This is the housing of a ball-screw actuator that moves an exoskeleton's ankle or hip with up to 3.1 kN, push or pull, and tilts by 6° each way. Heights are from its tilting axis. Two M6 shoulder pins carry it there, between bush faces 54 mm apart; a cross-piece lies 32 mm to one side. Two 10 × 30 × 9 mm thrust bearings sit from −8 to +10 mm, and a glued 44 × 55 mm motor stator from +12 mm. Below, at −10 mm, a 46 mm tube head is held by four M4 screws on a 38 mm circle; its 30 mm spigot clamps the bearings. Above, a cap with a 44 mm spigot, 10 mm deep, seats at +80 mm and takes three radial M3 screws. The motor end must pass between plates 56 mm apart. Four are needed a year.

Everything that must run true shares one axis, so this is a turned part in 7075, with two flats milled afterwards.

The plates leave 28 mm each side of the axis. I make the motor end 50 mm across, which leaves a 3 mm wall round the stator and 3 mm of air.

The tilting pins need more metal, so a band 58 mm across and 20 mm long surrounds the bearings. Its corners swing at √(29² + 10²) = 30.7 mm, inside the 32 mm. Flats 53.8 mm apart give 0.1 mm of play at each bush. They leave 11.9 mm for the M6 threads, which are tapped through; the pins must end short of the bearings.

A 2 mm shoulder between bearings and motor takes the push: 3,100 / (π × 30 × 2) = 16 MPa in shear. The pull goes through the tube's four M4 screws, in threads 11 mm deep. The cap's screws are countersunk, so nothing stands out.

CAD program (CadQuery, mm):

```python
"""Actuator body."""

import math
import cadquery as cq

LEAD_IN = 0.5
END_PLAY = 0.1
PITCH = {2.5: 0.45, 3: 0.5, 4: 0.7, 5: 0.8, 6: 1, 8: 1.25, 10: 1.5}
TAP_DRILL = {2.5: 2.05, 3: 2.5, 4: 3.3, 5: 4.2, 6: 5, 8: 6.8, 10: 8.5}
CLEARANCE = {2.5: 2.9, 3: 3.4, 4: 4.5, 5: 5.5, 6: 6.6, 8: 9}
SUNK_HEAD, DRILL_POINT = 2.24, 140
BALL_BEARINGS = {"6801": (12, 14.9, 21, 5), "6901": (12, 15.8, 24, 6), "686": (6, 8.2, 13, 5), "6200": (10, 16.4, 30, 9), "7200": (10, 18.3, 30, 9)}  # bore, inner ring, outside, width

BODY_R, BAND_R, BAND_HALF, TRUNNION_FLAT, BODY_TOP = 25, 29, 10, 27 - END_PLAY, 80
STATOR_R = 22
STATOR_AT = 12
THRUST_TOP = 10
THRUST_D = BALL_BEARINGS["7200"][2]
THRUST_SHOULDER_R = 12
TUBE_SCREWS = (19, 45, 360, 4)  # radius, first angle, sweep, count
END_CAP_SCREWS = (60, 180, 300)


def tapped(m, depth):
    """A blind thread, with the drilled hole that runs on under it."""
    r = TAP_DRILL[m] / 2
    end = depth + 2 * PITCH[m]
    tip = end + r / math.tan(math.radians(DRILL_POINT / 2))
    return (
        cq.Workplane("XZ")
        .polyline([(0, 0), (m / 2, 0), (m / 2, depth), (r, depth), (r, end), (0, tip)])
        .close()
        .revolve(360, (0, 0, 0), (0, 1, 0))
        .val()
    )


ACTUATOR_BODY = [
    (THRUST_D / 2, -BAND_HALF + LEAD_IN),
    (THRUST_D / 2 + LEAD_IN, -BAND_HALF),
    (BAND_R - 1, -BAND_HALF),
    (BAND_R, -BAND_HALF + 1),
    (BAND_R, BAND_HALF - 1),
    (BAND_R - 1, BAND_HALF),
    (BODY_R, BAND_HALF),
    (BODY_R, BODY_TOP),
    (STATOR_R + LEAD_IN, BODY_TOP),
    (STATOR_R, BODY_TOP - LEAD_IN),
    (STATOR_R, STATOR_AT),
    (THRUST_SHOULDER_R, STATOR_AT),
    (THRUST_SHOULDER_R, THRUST_TOP),
    (THRUST_D / 2, THRUST_TOP),
]

part = cq.Workplane("XZ").polyline(ACTUATOR_BODY).close().revolve(360, (0, 0, 0), (0, 1, 0))

# trunnion flats
part = part.cut(
    cq.Workplane("XY")
    .pushPoints([(0, side * (TRUNNION_FLAT + BAND_R / 2)) for side in (1, -1)])
    .box(2 * BAND_R, BAND_R, 2 * BAND_HALF)
)

# tapped through and deburred; the pins end short of the bearings
part = part.cut(cq.Workplane("XZ").circle(6 / 2).extrude(TRUNNION_FLAT + 1, both=True))

# tube screws
tube_thread = tapped(4, 11)
part = part.cut(
    cq.Workplane("XY", origin=(0, 0, -BAND_HALF))
    .polarArray(*TUBE_SCREWS)
    .eachpoint(lambda loc: tube_thread.moved(loc), True)
    .combine()
)

# end cap screws
for angle in END_CAP_SCREWS:
    x, y = math.cos(math.radians(angle)), math.sin(math.radians(angle))
    mouth = cq.Plane(origin=(BODY_R * x, BODY_R * y, BODY_TOP - 5), xDir=(0, 0, 1), normal=(x, y, 0))
    part = part.copyWorkplane(cq.Workplane(mouth)).cskHole(
        CLEARANCE[3], SUNK_HEAD * 3, 90, depth=BODY_R - STATOR_R + 1
    )

result = part
```
